- The deck between a servo's two outer cases (30×10 mm); 3,000 a year.
- Datum: centre of the lower joint, z towards the output.
- Top case: joint at z 9.2; rounds of radius 4.6 at x −8.6, 4.4 at x 8.9.
- Motor: x 6.65, face at z 5.9, 12 across, 9.9 over flats; 4 mm boss; M1.4 threads at ±3.6.
- Output bearing 3×7×2: x −8.6, top at z 7.35, 91 N.
- Pins, fixed above: 1.2 at x 2.75, foot z 6.0; 1.5 at x −2.6, foot z 5.2.
- Gears: 6.0 across at x 2.75, from z 6.7; 8.46 on both pins, above z 7.45; 8.91 at x −8.6, above z 11.2.
- Sensor: x −8.6, 8 across, top z 3.7; 3.4 mm ear, top z 1.3, its M1.6 screw 5.7 out, at −25°.
- Board: face y 1.8; M1.6 screw at x −1.7, z −2.6.
- Bottom case: walls at y ±4.2.
- Case screws: M1.6 at (±13.5, ±3.5).

Every axis of the drive passes through this piece, so it is milled from 6061-T6 bar. Spigots, bearing seat, pin holes and the motor's centring hole are cut in one set-up.

The motor is nearly as thick as the case. Its 12.1 mm pocket therefore breaks through both faces as 7.3 mm windows. The boss centres it and one screw holds it, because the 1.2 mm pin takes the place of the other.

The deck has two levels: 7.35 for the large wheels, and a 6.4 mm well down to 6.6 for the small one. Pin holes are 0.01 over the pins, since they only steady the feet.

The output-end spigot is 1.8 high, 0.2 mm short of the output gear. The other is 3 high, so it guides the top case before either pin reaches its hole.

Below, the sensor has an 8.1 mm pocket. A post carries the board and, with a pad opposite, locates the bottom case.

CAD program (FreeCAD, mm):

```python
"""Middle case. Gear deck, with motor, potentiometer and board under it. Origin: middle of the face that meets the bottom case."""

import math
import FreeCAD as App
import Part
from FreeCAD import Vector

WIDTH, THICK, CORNER_R = 30, 10, 1
BOTTOM_H = 18  # height of the origin over the servo's base, from which the levels below are counted
MIDDLE_H = 9.2
LEAD_IN, GEAR_EDGE = 0.3, 0.1  # chamfer of pockets, seats and spigots
CUTTER_REACH = 1.6  # the chamfer mill's tip runs this far inside a pocket
ROOM_W, GEAR_ROOM_W = 8.4, 8.8  # between the broad walls, round the board and round the gears
SCREW_D = 1.6
SCREW_PITCH = 0.35
SCREW_X, SCREW_Y = 13.5, 3.5
SCREW_HOLE = 1.7
CORNERS = [(sx * SCREW_X, sy * SCREW_Y) for sx, sy in ((1, 1), (-1, 1), (-1, -1), (1, -1))]
MOTOR_X, MOTOR_FACE = 6.65, 23.9
BOSS_D = 4
MOTOR_SCREW_HOLE, MOTOR_SCREW_BORE, MOTOR_SCREW_GRIP = 1.5, 2.2, 0.7
MOTOR_HOLE_PITCH = 7.2  # two tapped holes on the long axis
MOTOR_SCREW_X = MOTOR_X + MOTOR_HOLE_PITCH / 2  # boss and pocket locate the motor; one screw holds it, as pin 1 stands by the other hole
MOTOR_POCKET_D, POCKET_LEAD_ARC = 12.1, 80  # its lead-ins stop short of the windows
WINDOW_W = 7.3
MOTOR_CENTRES, PIN_CENTRES, OUTPUT_CENTRES = 3.9, 5.35, 6
PIN_1_X = MOTOR_X - MOTOR_CENTRES
PIN_2_X = PIN_1_X - PIN_CENTRES
OUTPUT_X = PIN_2_X - OUTPUT_CENTRES
SLIP = 0.01
PRESS = 0.01  # of the bearing in its seat
DECK, UPPER_DECK = 24.6, 25.35
# x, diameter, length, top, floor
PIN_1 = (PIN_1_X, 1.2, 8, 32, DECK)
PIN_2 = (PIN_2_X, 1.5, 11, 34.2, UPPER_DECK)
PINS = [PIN_1, PIN_2]
PIN_ROOM = 0.2  # under a pin's foot; the first pin's hole goes through the deck
LOWER_BEARING = (3, 7, 2)
LOWER_SEAT_D = LOWER_BEARING[1] - PRESS
LEDGE_HOLE = 5.8
GEAR_ROOM_D, GEAR_ROOM_END = 9.2, 8.9  # round the output gear; centre of the far end
WELL_FROM, WELL_TO, LOW_WELL_D = -8.1, 7.3, 6.4  # centres of the round ends; round the small wheel
SPIGOT_FROM, SPIGOT_H, PILOT_H, SPIGOT_PLAY = 10.5, 1.8, 3, 0.02  # the spigot at the motor end is the pilot: it enters before the pins do
PAD_FROM, PAD_TO, PAD_W, PAD_H = -1.2, 0.6, 1.6, 1
POT_D, POT_H, POT_TOP, POT_PLAY = 8, 3.2, 21.7, 0.1
POT_EAR_AT = 5.7
POT_EAR_TURN = -25
POT_EAR_T = 0.8
POT_EAR_ROOM = 3.6
POT_TAP_DEPTH, POT_DRILL_DEPTH = 2.8, 3.4
POT_BASE = POT_TOP - POT_H
POT_SEAT = POT_BASE + POT_EAR_T
POT_EAR_X, POT_EAR_Y = (POT_EAR_AT * f(math.radians(POT_EAR_TURN)) for f in (math.cos, math.sin))
BOARD_Y = 1.8
POST_X, POST_W, POST_H, BOARD_SCREW_Z = -1.7, 3.6, 4.4, 15.4
TOL = 1e-4


def round_ended(x0, x1, width, z):
    """An oblong at height z, with its end centres at x0 and x1."""
    r = width / 2
    a, b = Vector(x0, r, z), Vector(x1, r, z)
    c, d = Vector(x1, -r, z), Vector(x0, -r, z)
    return Part.Face(Part.Wire([
        Part.LineSegment(a, b).toShape(),
        Part.Arc(b, Vector(x1 + r, 0, z), c).toShape(),
        Part.LineSegment(c, d).toShape(),
        Part.Arc(d, Vector(x0 - r, 0, z), a).toShape(),
    ]))


def rim(part, z, radius, x=0):
    """The circular edge of that radius at height z."""
    return [e for e in part.Edges if isinstance(e.Curve, Part.Circle)
            and abs(e.Curve.Radius - radius) < TOL and (e.Curve.Center - Vector(x, 0, z)).Length < TOL]


deck, upper_deck, motor_face, pad_out = DECK - BOTTOM_H, UPPER_DECK - BOTTOM_H, MOTOR_FACE - BOTTOM_H, ROOM_W / 2 - SPIGOT_PLAY

middle = Part.makeBox(WIDTH, THICK, MIDDLE_H, Vector(-WIDTH / 2, -THICK / 2, 0))
middle = middle.makeFillet(CORNER_R, [e for e in middle.Edges if abs(e.Length - MIDDLE_H) < TOL])

# Spigots for the top case
between = Part.makeBox(2 * SPIGOT_FROM, THICK, PILOT_H, Vector(-SPIGOT_FROM, -THICK / 2, MIDDLE_H))
for x, d, height in ((OUTPUT_X, GEAR_ROOM_D, SPIGOT_H), (GEAR_ROOM_END, GEAR_ROOM_W, PILOT_H)):
    spigot = Part.makeCylinder(d / 2 - SPIGOT_PLAY, height, Vector(x, 0, MIDDLE_H))
    spigot = spigot.makeChamfer(LEAD_IN, rim(spigot, MIDDLE_H + height, d / 2 - SPIGOT_PLAY, x))
    middle = middle.fuse(spigot.cut(between))

# The board's post and a pad opposite it locate the bottom case
pad = Part.makeBox(PAD_TO - PAD_FROM, PAD_W, PAD_H, Vector(PAD_FROM, -pad_out, -PAD_H))
pad = pad.makeChamfer(LEAD_IN, [e for e in pad.Edges
                                if e.CenterOfMass.z < -PAD_H + TOL and e.CenterOfMass.y < -pad_out + TOL])
post = Part.makeBox(POST_W, pad_out - BOARD_Y, POST_H, Vector(POST_X - POST_W / 2, BOARD_Y, -POST_H))
post = post.makeChamfer(LEAD_IN, [e for e in post.Edges
                                  if e.CenterOfMass.z < -POST_H + TOL and e.CenterOfMass.y > pad_out - TOL])
post = post.cut(Part.makeCylinder(SCREW_D / 2, THICK, Vector(POST_X, 0, BOARD_SCREW_Z - BOTTOM_H), Vector(0, 1, 0)))
middle = middle.fuse(pad).fuse(post).removeSplitter()

# Gear wells, bearing seat and the holes that steady the pins
middle = middle.cut(round_ended(WELL_FROM, WELL_TO, GEAR_ROOM_W, upper_deck).extrude(Vector(0, 0, MIDDLE_H)))
middle = middle.cut(Part.makeCylinder(LOW_WELL_D / 2, MIDDLE_H, Vector(PIN_1_X, 0, deck)))
middle = middle.cut(Part.makeCylinder(LOWER_SEAT_D / 2, LOWER_BEARING[2], Vector(OUTPUT_X, 0, upper_deck - LOWER_BEARING[2])))
middle = middle.cut(Part.makeCylinder(LEDGE_HOLE / 2, upper_deck, Vector(OUTPUT_X, 0, 0)))
middle = middle.makeChamfer(LEAD_IN, rim(middle, upper_deck, LOWER_SEAT_D / 2, OUTPUT_X))
for x, d, length, top, floor in PINS:
    middle = middle.cut(Part.makeCylinder((d + SLIP) / 2, MIDDLE_H, Vector(x, 0, top - length - PIN_ROOM - BOTTOM_H)))
    middle = middle.makeChamfer(GEAR_EDGE, rim(middle, floor - BOTTOM_H, (d + SLIP) / 2, x))

# Motor pocket, which breaks through both faces as the windows
middle = middle.cut(Part.makeCylinder(MOTOR_POCKET_D / 2, motor_face, Vector(MOTOR_X, 0, 0)))
middle = middle.cut(Part.makeBox(WINDOW_W, THICK, motor_face, Vector(MOTOR_X - WINDOW_W / 2, -THICK / 2, 0)))
for start in (-POCKET_LEAD_ARC / 2, 180 - POCKET_LEAD_ARC / 2):
    lead_in = Part.makeCone(MOTOR_POCKET_D / 2 + LEAD_IN, MOTOR_POCKET_D / 2 - CUTTER_REACH, CUTTER_REACH + LEAD_IN,
                            Vector(MOTOR_X, 0, 0), Vector(0, 0, 1), POCKET_LEAD_ARC)
    lead_in.rotate(Vector(MOTOR_X, 0, 0), Vector(0, 0, 1), start)
    middle = middle.cut(lead_in)
middle = middle.cut(Part.makeCylinder(BOSS_D / 2, upper_deck, Vector(MOTOR_X, 0, 0)))
middle = middle.makeChamfer(GEAR_EDGE, rim(middle, motor_face, BOSS_D / 2, MOTOR_X))
middle = middle.cut(Part.makeCylinder(MOTOR_SCREW_HOLE / 2, upper_deck, Vector(MOTOR_SCREW_X, 0, 0)))
middle = middle.cut(Part.makeCylinder(MOTOR_SCREW_BORE / 2, MIDDLE_H, Vector(MOTOR_SCREW_X, 0, motor_face + MOTOR_SCREW_GRIP)))

# Potentiometer pocket, with the seat and the thread for its ear
middle = middle.cut(Part.makeCylinder((POT_D + POT_PLAY) / 2, POT_TOP + POT_PLAY - BOTTOM_H, Vector(OUTPUT_X, 0, 0)))
middle = middle.makeChamfer(LEAD_IN, rim(middle, 0, (POT_D + POT_PLAY) / 2, OUTPUT_X))
ear_room = round_ended(0, POT_EAR_AT, POT_EAR_ROOM, 0).extrude(Vector(0, 0, POT_SEAT - BOTTOM_H))
ear_room.rotate(Vector(0, 0, 0), Vector(0, 0, 1), POT_EAR_TURN)
ear_room.translate(Vector(OUTPUT_X, 0, 0))
middle = middle.cut(ear_room)
ear_screw = Vector(OUTPUT_X + POT_EAR_X, POT_EAR_Y, POT_SEAT - BOTTOM_H)
middle = middle.cut(Part.makeCylinder(SCREW_D / 2, POT_TAP_DEPTH, ear_screw))
middle = middle.cut(Part.makeCylinder((SCREW_D - SCREW_PITCH) / 2, POT_DRILL_DEPTH, ear_screw))

for x, y in CORNERS:
    middle = middle.cut(Part.makeCylinder(SCREW_HOLE / 2, MIDDLE_H, Vector(x, y, 0)))

result = middle.removeSplitter()
Part.show(result)
```
